On each of three robot wrist motors a 14 mm wide pinion takes one of three places along the shaft, and this part fills each of the other two. The shaft is 16 mm in diameter, with a 22 mm shoulder at its root, and a 5 mm wide key runs through nearly all three places. A screw and washer clamp the row with about 5 kN. A large gear beside the shaft turns with its tip 21 mm from the shaft's centre. Grease surrounds everything. Production takes 2,400 a year.

The length is settled at 14 mm: any spacer can then swap places with the pinion, and one part suits all three motors.

It is a C45 sleeve, turned and then broached. The broached keyway is needed because the key passes through every place. The spacer carries no torque, so its bore is an easy 16.1 mm on the 16 mm shaft.

I make the outside 28 mm. Inside its chamfers that gives about 330 mm² of end face, and 5 kN over it is some 15 MPa. Against the 22 mm shoulder the contact is narrower, but still under 50 MPa. At 14 mm radius the sleeve stays 7 mm clear of the neighbouring gear.

No hardening is needed, as nothing runs on it.

The model, in build123d:

```python
"""Pinion spacer."""

from dataclasses import dataclass
from math import cos, dist, radians, sin
from build123d import *

def polar(r, angle, at=(0, 0)):
    return at[0] + r * cos(radians(angle)), at[1] + r * sin(radians(angle))


ADD = Mode.ADD
CUT = Mode.SUBTRACT
WAY = {"X": Vector(1, 0, 0), "Y": Vector(0, 1, 0), "Z": Vector(0, 0, 1)}
KEYS = {12: (4, 4, 2.5, 1.8), 16: (5, 5, 3, 2.3), 24: (8, 7, 4, 3.3), 25: (5, 3, 1.9, 1.2), 35: (10, 8, 5, 3.3), 40: (5, 3, 1.9, 1.2)}


def spot(axis, h, at=(0, 0)):
    """The point at h along an axis; at gives the other two coordinates in the order x, y, z."""
    return Vector({"X": (h, *at), "Y": (at[0], h, at[1]), "Z": (*at, h)}[axis])


def seat(axis, h, at=(0, 0), way=1, turn=0):
    """Stands a piece that is drawn along z on that point."""
    return Plane(spot(axis, h, at), spot(axis, 0, polar(1, turn)), WAY[axis] * way).location


def ring(d, count, first=0, at=(0, 0)):
    return [polar(d / 2, first + 360 * k / count, at) for k in range(count)]


def rect(u0, u1, v0, v1):
    return [(u0, v0), (u1, v0), (u1, v1), (u0, v1)]


def push(axis, sketch, a, b, mode=ADD):
    extrude(seat(axis, min(a, b), way=-1 if axis == "Y" else 1) * sketch, abs(b - a), dir=WAY[axis], mode=mode)


def prism(axis, points, a, b, r=0, mode=ADD):
    with BuildSketch() as outline:
        Polygon(*points, align=None)
        if r:
            fillet(outline.vertices(), r)
    push(axis, outline.sketch, a, b, mode)


def spun(axis, profile, at=(0, 0), r=0, mode=ADD):
    """Revolves a half section of (radius, place along the axis), its corners rounded by r."""
    with BuildSketch(Plane(spot(axis, 0, at), spot(axis, 0, (1, 0)), spot(axis, 0, (1, 0)).cross(WAY[axis]))) as section:
        Polygon(*profile, align=None)
        if r:
            fillet([v for v in section.vertices() if v.X > r], r)
    revolve(section.sketch, Axis(spot(axis, 0, at), WAY[axis]), mode=mode)


def stepped(outside, inside=0, edge=0.5):
    """Half section of a turned piece. Each side reads place, diameter, place ... (a pair of diameters is a cone); outer corners and mouths get a lead-in chamfer."""
    def side(row):
        ends = [(d if isinstance(d, tuple) else (d, d), (a, b)) for a, d, b in zip(row[::2], row[1::2], row[2::2])]
        return list(dict.fromkeys((d / 2, h) for ds, hs in ends for d, h in zip(ds, hs)))

    corners = side(outside) + side(inside if isinstance(inside, tuple) else (outside[0], inside, outside[-1]))[::-1]
    profile = []
    for p, q, s in zip(corners[-1:] + corners, corners, corners[1:] + corners):
        back, on = dist(p, q), dist(q, s)
        square = ((q[0] - p[0]) * (s[1] - q[1]) - (q[1] - p[1]) * (s[0] - q[0])) / back / on > 0.99
        if edge and square and q[0] and min(back, on) > 2.2 * edge and (q in side(outside) or q[1] in (outside[0], outside[-1])):
            profile += [tuple(u + (v - u) * edge / far for u, v in zip(q, to)) for to, far in ((p, back), (s, on))]
        else:
            profile.append(q)
    return profile


def hub_keyway(shaft, a, b, axis="Z"):
    width, _, _, depth = KEYS[shaft]
    prism(axis, rect(0, shaft / 2 + depth, -width / 2, width / 2), a, b, mode=CUT)


@dataclass
class Servo:
    name: str
    kg: float
    side: int
    length: int
    flange: int
    foot: int
    pilot: float
    circle: int
    screw: int
    shaft: int
    collar: int
    reach: int
    end_screw: int
    dome: int

    def spots(self, at=(0, 0)):
        return ring(self.circle, 4, 45, at)

    @property
    def seal(self):
        """Bore of the O-ring round the pilot."""
        return round(self.pilot) + 2


SERVO = "AC servo motor 400 V {} kW, {} N m at standstill, {} rpm at most, with shaft seal, 24 V brake and absolute encoder"
SMALL = Servo(SERVO.format(2, 6.4, 6000), 5.9, 88, 146, 92, 10, 80, 100, 6, 16, 20, 61, 6, 18)
PINION_WIDTH = 14
PINION_SPACER = stepped((0, 28, PINION_WIDTH), SMALL.shaft + 0.1)

with BuildPart() as spacer:
    spun("Z", PINION_SPACER)
    hub_keyway(SMALL.shaft, 0, PINION_WIDTH)

result = spacer.part
```
